A wheel's axle needs a rigid carrier on the outside of a vehicle's wall, in mud and splashes, under 150 N applied 63 mm from that wall. Measured outward from the wall along the axle, two 10 × 22 × 6 mm bearings start at 6 and 23 mm, a 10 × 22 × 7 mm shaft seal must lie beyond them, a key must reach M4 set screws in the axle at 16.5 mm, and the wheel's hub begins at 39 mm; the gearbox inside the wall offers a 12 mm pilot, 4 mm proud of the wall, on the axle's line. M3 screws can enter at (±13.4, 14.75), (0, 22.5) and (±18, -7.5) from that line, two fixed screw heads 1.7 mm high stand on the wall at (±13.4, -0.75), and 160 are needed a year.

Axle and gearbox must share one line, so the bores decide the process. The housing is turned from aluminium 6061-T6, with the 12 mm register for the pilot and the 22 mm bearing bore cut in one chucking. Milling then gives the flange its outline.

The body is 28 mm across and 38 mm long, 1 mm short of the wheel's hub. At 150 N the outer bearing takes 150 × 54/17 = 476 N, through a 3 mm wall. A 19 mm relief makes the inner shoulder touch only the bearing's outer ring. A circlip groove follows the second bearing, and the last 7 mm hold the seal.

The flange is 45 × 43 × 5 mm, set 5.5 mm above the axle to take in all five screws. The two fixed heads would lie under the body, so they get pockets 2.2 mm deep. A threaded M4 port between the bearings admits the key, and a screw closes it.

The part in CadQuery (millimetres):

```python
"""Bearing housing. Register and bearing bore are bored in one chucking, so that the axle runs in line with the gearbox."""

import math
import cadquery as cq

MOTOR_OFF = 7  # the gearbox's middle above its shaft
MOTOR_PCD = 31  # six M3 of the 37D gearbox
MOTOR_BOSS = (12, 6)  # the 37D gearbox's pilot round its shaft
MOTOR_HOLES = [(MOTOR_PCD / 2 * math.cos(math.radians(a)), MOTOR_OFF + MOTOR_PCD / 2 * math.sin(math.radians(a))) for a in (30, 90, 150, 210, 330, 270)]
FAR_HOLES, NEAR_HOLES = MOTOR_HOLES[:3], MOTOR_HOLES[3:5]
FOOT_HOLES = [(-18, -7.5), (18, -7.5)]
WHEEL_BEARING = (10, 22, 6)  # 6900
HOUSING_FLANGE = (45, 43, 5)
HOUSING_RISE = 5.5  # the flange's middle above the axle
HOUSING_D = 28
HOUSING_L = 38
REGISTER_L = 5  # the bore that centres the housing on the gearbox's pilot
HOUSING_RELIEF_D = 19  # so that the shoulder bears on the outer ring only
BEARINGS_AT = (6, 23)
CLIP_GROOVE = (BEARINGS_AT[1] + WHEEL_BEARING[2], 23, 1.1)  # DIN 472 22 x 1
HEAD_POCKET = (6.5, 2.2)
GRUB_AT = 16.5
PORT_SCREW = (4, 4)  # shuts the hole in the housing through which the key reaches the axle's set screws
PORT_FACE = (8, 0.6)  # its spot face: diameter, depth
CLEAR = {3: 3.4, 4: 4.5}
LEAD_IN = 0.4

KEY_PORT = cq.Workplane("XZ", origin=(0, HOUSING_D / 2 - PORT_FACE[1], GRUB_AT))

z, groove, wide = CLIP_GROOVE
register_r, relief_r, bearing_r = MOTOR_BOSS[0] / 2, HOUSING_RELIEF_D / 2, WHEEL_BEARING[1] / 2

# register, relief, bearing seat and clip groove, as (radius, z) corners
bore = (
    cq.Workplane("XZ")
    .polyline([
        (0, 0),
        (register_r + LEAD_IN, 0),
        (register_r, LEAD_IN),
        (register_r, REGISTER_L),
        (relief_r, REGISTER_L),
        (relief_r, BEARINGS_AT[0]),
        (bearing_r, BEARINGS_AT[0]),
        (bearing_r, z),
        (groove / 2, z),
        (groove / 2, z + wide),
        (bearing_r, z + wide),
        (bearing_r, HOUSING_L - LEAD_IN),
        (bearing_r + LEAD_IN, HOUSING_L),
        (0, HOUSING_L),
    ])
    .close()
    .revolve(360, (0, 0), (0, 1))
)

screw_holes = cq.Workplane().pushPoints(FAR_HOLES + FOOT_HOLES).circle(CLEAR[3] / 2).extrude(HOUSING_FLANGE[2])
head_pockets = cq.Workplane().pushPoints(NEAR_HOLES).circle(HEAD_POCKET[0] / 2).extrude(HEAD_POCKET[1])

result = (
    cq.Workplane(origin=(0, HOUSING_RISE, 0))
    .box(*HOUSING_FLANGE, centered=(True, True, False))
    .edges("|Z")
    .fillet(6)
    .union(cq.Workplane().circle(HOUSING_D / 2).extrude(HOUSING_L))
    .cut(bore)
    .cut(screw_holes)
    .cut(head_pockets)
    .cut(KEY_PORT.circle(PORT_FACE[0] / 2).extrude(-PORT_FACE[1]))
    .cut(KEY_PORT.circle(PORT_SCREW[0] / 2).extrude(PORT_SCREW[1]))
)
```
